- Carries the slot sensor that reports a turntable's home position, and lets a fitter reset it.
- Datum: turning axis, top of the base plate.
- Sensor: middle at x = 6.25; its ears bear on a face at y = 66.7, M3 screws 13 mm apart, 24 mm up.
- Setting: 10° each way at 61 mm radius, or 11 mm along x, finely, then clamped.
- Base: M3 threads at (45.75, 58.7) for a shoulder screw (4 mm shoulder, 2 mm high) and at (87.75, 58.7) for a clamp screw.
- End wall: inner face at x = 123, free to push against. Side wall: y = 69.
- Clamping and fine setting are done from above, beyond x = 80.5, where a platform ends.
- Another bracket's foot covers x = ±17 up to y = 59.4, 1 mm thick, with screw heads on it.
- Load: the sensor's 2 g and its leads. Clean room.
- Quantity: 40 a year.

The sensor sits under the platform, but the fitter can only reach in beyond it. So the stand is a long rail: a head for the sensor at one end, and clamp and fine setting at the other. I laser-cut it from 1.5 mm 304 and bend it; the bends make it stiff enough for a 2 g sensor.

Two slots allow 22 mm of slide. The inner one, 4.3 mm wide, runs on the shoulder screw as a guide; the outer one, 3.4 mm wide, takes the clamp. At the far end a tab is bent up with an M3 thread in it. A jack screw there pushes against the end wall: one turn moves the sensor 0.5 mm, or about 0.5°.

The head is 22 mm long and rises to 28.5 mm, with two M3 threads for the ears. Behind it the rail drops to 12 mm. The foot starts only at x = 30, and so clears the other bracket's foot even when the stand is pushed fully inward. The upright's back stays 0.8 mm off the side wall.

CAD program (build123d, mm):

```python
"""Home sensor stand. Its origin lies on top of the base plate, at x = -0.25, y = 68.2 from the turning axis when the slide is at mid-travel."""

from build123d import *

CLEAR = {2: 2.4, 2.5: 2.7, 3: 3.4, 4: 4.5, 6: 6.6}
BASE_T = 9
FORK_PITCH = 13
FORK_HOLE_Z = 33
FLAG_W = 13
FLAG_EDGE = FLAG_W / 2  # the sensor's middle
STAND_T, STAND_R, STAND_H, STAND_FOOT, STAND_HEAD = 1.5, 1.5, 28.5, 13.5, 22
STAND_RAIL, STAND_RAIL_H, STAND_RELIEF = (30, 103), 12, 4
STAND_SLIDE, STAND_SCREW_Y = 22, 9.5  # 11 mm, or 10.4 degrees, each way
STAND_GUIDE_X, STAND_CLAMP_X = 46, 88  # clamp and jack screw lie beyond the platform's edge
STAND_GUIDE_D = 4
STAND_GUIDE_PLAY = 0.3
TAB_X = 111.5
TAB_H = 14
TAB_HOLE_Z = 9.5
TAB_W, TAB_Y = STAND_FOOT - STAND_RELIEF, (STAND_FOOT + STAND_RELIEF) / 2
WAYS = {"+x": (1, 0, 0), "-x": (-1, 0, 0), "+y": (0, 1, 0), "-y": (0, -1, 0), "+z": (0, 0, 1), "-z": (0, 0, -1)}


def facing(way, x, y, z):
    """A place whose own z points that way; on an upright face its own y points up."""
    across = {"+x": "+y", "-x": "-y", "+y": "-x"}.get(way, "+x")
    return Plane((x, y, z), WAYS[across], WAYS[way]).location


STAND_SLOTS = [(STAND_GUIDE_X, STAND_GUIDE_D + STAND_GUIDE_PLAY), (STAND_CLAMP_X, CLEAR[3])]


def bent_angle(length, foot, height, t, radius):
    """Its upright leg's back lies on y = 0, its foot points to +y."""
    with BuildPart() as angle:
        with BuildSketch(Plane.YZ):
            Polygon((0, 0), (foot, 0), (foot, t), (t, t), (t, height), (0, height), align=None)
            fillet(vertices().sort_by_distance((0, 0))[0], radius + t)
            fillet(vertices().sort_by_distance((t, t))[0], radius)
        extrude(amount=length / 2, both=True)
    return angle.part


def make_turned_sensor_stand():
    """The home stand's mirror image, for the other end of the turn. The sensor sits on the head of a rail which slides along x on the base."""
    start, end = STAND_RAIL
    nose = FLAG_EDGE - STAND_HEAD / 2
    with BuildPart() as stand:
        with Locations(((nose + end) / 2, 0)):
            add(bent_angle(end - nose, STAND_FOOT, STAND_H, STAND_T, STAND_R))
        with BuildSketch(Plane.XZ):
            Polygon((nose + STAND_HEAD, STAND_H), (start, STAND_RAIL_H), (end, STAND_RAIL_H), (end, STAND_H), align=None)
            with Locations((start, 0)):
                Rectangle(start - nose, STAND_RELIEF, align=(Align.MAX, Align.MIN))
        extrude(amount=-STAND_FOOT, mode=Mode.SUBTRACT)
        with Locations(Location((TAB_X, TAB_Y, 0), (0, 0, 90))):
            add(bent_angle(TAB_W, TAB_X - end, TAB_H, STAND_T, STAND_R))
        with BuildSketch():
            for x, width in STAND_SLOTS:
                with Locations((x, STAND_SCREW_Y)):
                    SlotCenterToCenter(STAND_SLIDE, width)
        extrude(amount=STAND_T, mode=Mode.SUBTRACT)
        with Locations(*[facing("-y", FLAG_EDGE + s * FORK_PITCH / 2, 0, FORK_HOLE_Z - BASE_T) for s in (-1, 1)], facing("+x", TAB_X, TAB_Y, TAB_HOLE_Z)):
            Hole(3 / 2)
    return stand.part


with BuildPart() as stand:
    add(make_turned_sensor_stand())
    mirror(about=Plane.XZ, mode=Mode.REPLACE)

result = stand.part
```
